Connects the 330 mm steel table of a welding positioner to its spindle. Distances run along the spindle from the end of the gearbox's hollow shaft.

- Fit the spindle's collar, 40.06 mm across, from 0 to 30 mm, and its 25 mm nose, from 30 to 69 mm, with an 8 mm key.
- Only the collar may bear on the hollow shaft.
- Join the table permanently. Its back lies at 81 mm, with a recess 65.1 mm wide and 2 mm deep and a 30 mm bore.
- Let a washer, 29.5 mm wide and 8 mm thick, go in through the table's bore and hold the hub by an M8 screw in the nose.
- Carry 231 N m of bending that reverses every turn, 80 N m of torque and 3.4 kN of thrust.
- Clamp washers behind the table come within 48 mm of the axis.
- Quantity: 1,000 a year.

Bending that reverses every turn would work a loose fit wider, so the hub grips the spindle's thick collar and leaves the key and the end screw to the nose. It is turned from S235, which welds well to the table.

The first 27 mm are bored to 40 mm and pressed over the 40.06 mm collar. The step behind rests on the collar's end and takes the thrust. This leaves the hub 3 mm short of the hollow shaft, so the collar alone bears there.

A 25 mm bore follows for the nose. Its 8 mm keyway reaches 15.8 mm from the axis, inside the wider bore's 20 mm, so a broach can run straight through.

At the table end a recess 30 mm wide and 13 mm deep sinks the washer 5 mm below the hub's end. The hub is 80 mm long and enters the table's recess by 2 mm, which centres it for welding. With 65 mm outside, 231 N m makes about 10 MPa round the large bore.

CAD program (build123d, mm):

```python
"""Hub; z = 0 is its gearbox end, 3 mm from the hollow shaft, and z runs toward the table."""

from build123d import *

TABLE_BORE = 30
SPINDLE_D = 25
COLLAR_D = 40
HUB_D = 65
HUB_L = 80
HUB_SINK = 13
HUB_GRIP = 27
KEY_W = 8
KEY_ROOF = 15.8
UP = (Align.CENTER, Align.CENTER, Align.MIN)
CUT = Mode.SUBTRACT


def ring(outside, bore, length, edge=0):
    with BuildPart() as p:
        Cylinder(outside / 2, length, align=UP)
        if edge:
            chamfer(p.edges().filter_by(GeomType.CIRCLE), edge)
        if bore:
            Hole(bore / 2)
    return p.part


def keyed_sleeve(outside, bore, length, key, roof):
    with BuildPart() as p:
        with BuildSketch():
            Circle(outside / 2)
            Circle(bore / 2, mode=CUT)
            Rectangle(roof, key, align=(Align.MIN, Align.CENTER), mode=CUT)
        extrude(amount=length)
        Cone(bore / 2 + 1, bore / 2, 1, align=UP, mode=CUT)
    return p.part


with BuildPart() as p:
    add(ring(HUB_D, COLLAR_D, HUB_GRIP))
    chamfer(p.edges().group_by(Axis.Z)[0].sort_by(SortBy.RADIUS)[0], 1)
    with Locations((0, 0, HUB_GRIP)):
        add(keyed_sleeve(HUB_D, SPINDLE_D, HUB_L - HUB_GRIP, KEY_W, KEY_ROOF))
    with Locations((0, 0, HUB_L)):
        Hole(TABLE_BORE / 2, HUB_SINK)

result = p.part
```
